Design the output shaft of a planetary gearbox, which also carries four planets; 2,000 a year. Zero is the face towards the planets, and distances run forward from it. Four 15.05 mm pins on a 57.6 mm circle and, at 45° between them, four M6 screws on 66 mm reach into that face by about 9 mm; they hold a second cheek. A thrust button with an 8.03 × 4 mm stem sits in the centre. The gear ring outside is 84.8 mm in the bore. Two 35 mm taper bearings fill 13 to 55 mm, followed by a 2.5 mm spacer and a 1.5 mm circlip. A 35 mm lip seal runs between 60 and 68 mm. The driven hub needs 25 h7 from 71 to 121 mm and an 8 × 7 × 45 key. Loads are 400 Nm peak, reversing, 2 kN at mid-hub and 2.5 kN thrust.

Shaft and carrier disc are one piece, so 400 Nm crosses no joint between them. A bar would need the disc's 83 mm over all 121 mm, so I forge the blank in 42CrMo4, then turn, mill and grind it.

The keyway leaves a 21 mm circle, where 400 Nm gives 220 MPa of nominal shear. The 2 kN load adds 50 Nm of bending at the shoulder, or 33 MPa, and a 1 mm fillet eases that corner.

The disc is 11 mm thick and clears the gear ring by 0.9 mm. Its pin seats are 9 mm deep, so their floors stop the pins, and 6 mm vents let air out as the pins go in. The seats are reamed with the second cheek screwed on, so that the pins stand true; the two stay a pair.

A 44 mm shoulder, 2 mm long, backs the rear bearing and keeps its cage off the disc. The journal is 35.02 mm for a press fit, and the seal track 34.96 mm, so the bearings pass it.

The part in build123d (millimetres):

```python
"""Output shaft. z = 0 is the face towards the planets, and forward is -z."""

from math import cos, dist, radians, sin, tan
from build123d import *

LEAD = 0.5
PLAY = 0.04
SEAT, TAPER_SEAT = 0.01, 0.02  # taken off the 25 mm end for h7; added to the 35 mm journal for m5
KEY_PRESS = 0.02  # P9 keyways
OUT_BEARING = (35, 62, 18)
SPACER = (35.1, 45, 2.5)
OUT_SEAL = (35, 52, 7)
CLIPS = {35: (33, 1.5, 3.9), 30: (28.6, 1.5, 3.5), 27: (25.6, 1.2, 3.1), 25: (23.9, 1.2, 3),  # DIN 471: groove, thickness, depth of the ring
         47: (49.5, 1.75, 4.4), 52: (55, 2, 4.7)}  # DIN 472
CLIP_PLAY = 0.1
OUT_KEY = (8, 7, 45, 4)
MODULE = 0.8
SUN_TEETH = 36
PLANET_TEETH = 36
ORBIT = MODULE * (SUN_TEETH + PLANET_TEETH) / 2
OUT_ANGLES = (0, 90, 180, 270)
PIN_D = 15
PIN_SEAT_L = 9
VENT_D = 6
CARRIER_D = 83
OUT_DISC_T = 11
CAGE_PCD = 66
BUTTON_STEM_D = 8
BUTTON_STEM_L = 4
FLANGE_T = 15
NOSE_SPIGOT_L = 4
CUP_RIB_L = 6
SHAFT_D, SHAFT_L, SHAFT_OUT = 25, 50, 55
SHAFT_FILLET, SHOULDER_D, SHOULDER_L = 1, 44, 2
OUT_BEARING_X = (FLANGE_T - NOSE_SPIGOT_L, FLANGE_T - NOSE_SPIGOT_L + OUT_BEARING[2] + CUP_RIB_L)
SHOULDER_X = OUT_BEARING_X[1] + OUT_BEARING[2]
OUT_STAGE_X = SHOULDER_X + SHOULDER_L + OUT_DISC_T


def polar(r, angle):
    return r * cos(radians(angle)), r * sin(radians(angle))


def circle_of(pcd, angles=(0, 90, 180, 270)):
    return [polar(pcd / 2, a) for a in angles]


def slope(length, angle):
    return length * tan(radians(angle))


def corners(section):
    """Points (radius, z) of a half section that is given by corners (diameter, z) and (diameter, z, chamfer)."""
    points, out = [(c[0] / 2, c[1]) for c in section], []
    for k, (corner, p) in enumerate(zip(section, points)):
        beside = (points[k - 1], points[(k + 1) % len(points)])
        out += [tuple(a + (b - a) * corner[2] / dist(p, q) for a, b in zip(p, q)) for q in beside] if len(corner) == 3 else [p]
    return out


def rounded(points):
    """A face from corners (x, y) and (x, y, radius)."""
    with BuildSketch(mode=Mode.PRIVATE) as face:
        with BuildLine():
            Polyline(*[p[:2] for p in points], close=True)
        make_face()
        for x, y, radius in (p for p in points if len(p) == 3):
            fillet(face.vertices().sort_by_distance((x, y, 0))[0], radius)
    return face.sketch


def turned(section):
    """The half section of a turned piece, ready to revolve about z."""
    return Plane.XZ * rounded(corners(section))


def groove(d, z, floor, width):
    """Corners of a groove in diameter d that starts at z; a negative width runs toward -z."""
    return [(d, z), (floor, z), (floor, z + width), (d, z + width)]


def clip_groove(size):
    return CLIPS[size][0], CLIPS[size][1] + CLIP_PLAY


def hole_section(d, depth, lead=0.0, point=True):
    """A blind hole from z = 0 downward, with its lead-in and the drill's point."""
    mouth = [(d + 2 * lead, 0), (d, -lead)] if lead else [(d, 0)]
    return [(0, 0), *mouth, (d, -depth), (0, -depth - point * slope(d / 2, 20))]


def cutter(section):
    with BuildPart(mode=Mode.PRIVATE) as tool:
        revolve(turned(section), Axis.Z)
    return tool.part


def keyway(key, shaft_d, z, tight=KEY_PRESS):
    """The outline of a key on the floor of its pocket, on the +x side of a shaft."""
    width, _, length, depth = key
    with BuildSketch(Plane.YZ.offset(shaft_d / 2 - depth), mode=Mode.PRIVATE) as face:
        with Locations((0, z)):
            SlotOverall(length, width - tight, rotation=90)
    return face.sketch


OUT_TIP_Z = -SHAFT_OUT - OUT_STAGE_X
OUT_COLLAR_Z, OUT_KEY_Z = OUT_TIP_Z + SHAFT_L, OUT_TIP_Z + SHAFT_L / 2
OUT_CLIP_Z = OUT_BEARING_X[0] - SPACER[2] - OUT_STAGE_X
OUT_JOURNAL_D, OUT_TRACK_D = OUT_BEARING[0] + TAPER_SEAT, OUT_SEAL[0] - PLAY
OUT_GROOVE = clip_groove(OUT_BEARING[0])
OUTPUT_SHAFT = [(0, OUT_TIP_Z), (SHAFT_D - SEAT, OUT_TIP_Z, 1), (SHAFT_D - SEAT, OUT_COLLAR_Z),  # 25 h7 x 50
                (OUT_TRACK_D, OUT_COLLAR_Z, LEAD), *groove(OUT_TRACK_D, OUT_CLIP_Z - OUT_GROOVE[1], *OUT_GROOVE)[:3],
                (OUT_JOURNAL_D, OUT_CLIP_Z), (OUT_JOURNAL_D, -OUT_DISC_T - SHOULDER_L), (SHOULDER_D, -OUT_DISC_T - SHOULDER_L),
                (SHOULDER_D, -OUT_DISC_T), (CARRIER_D, -OUT_DISC_T, LEAD), (CARRIER_D, 0, LEAD), (0, 0)]
OUT_PINS = circle_of(2 * ORBIT, OUT_ANGLES)
CAGE_SCREWS = circle_of(CAGE_PCD, [a + 180 / len(OUT_ANGLES) for a in OUT_ANGLES])

with BuildPart() as shaft:
    revolve(turned(OUTPUT_SHAFT), Axis.Z)
    fillet(shaft.edges().filter_by_position(Axis.Z, OUT_COLLAR_Z - 0.1, OUT_COLLAR_Z + 0.1).filter_by(GeomType.CIRCLE).sort_by(SortBy.RADIUS)[0], SHAFT_FILLET)
    with Locations(*OUT_PINS):
        add(cutter(hole_section(PIN_D, PIN_SEAT_L, 0.3, point=False)), mode=Mode.SUBTRACT)
        Hole(VENT_D / 2)
    with Locations(*CAGE_SCREWS):
        Hole(3)  # M6
    add(cutter(hole_section(BUTTON_STEM_D, BUTTON_STEM_L + 1.5, 0.3)), mode=Mode.SUBTRACT)
    extrude(keyway(OUT_KEY, SHAFT_D, OUT_KEY_Z), OUT_KEY[1], mode=Mode.SUBTRACT)

result = shaft.part
```
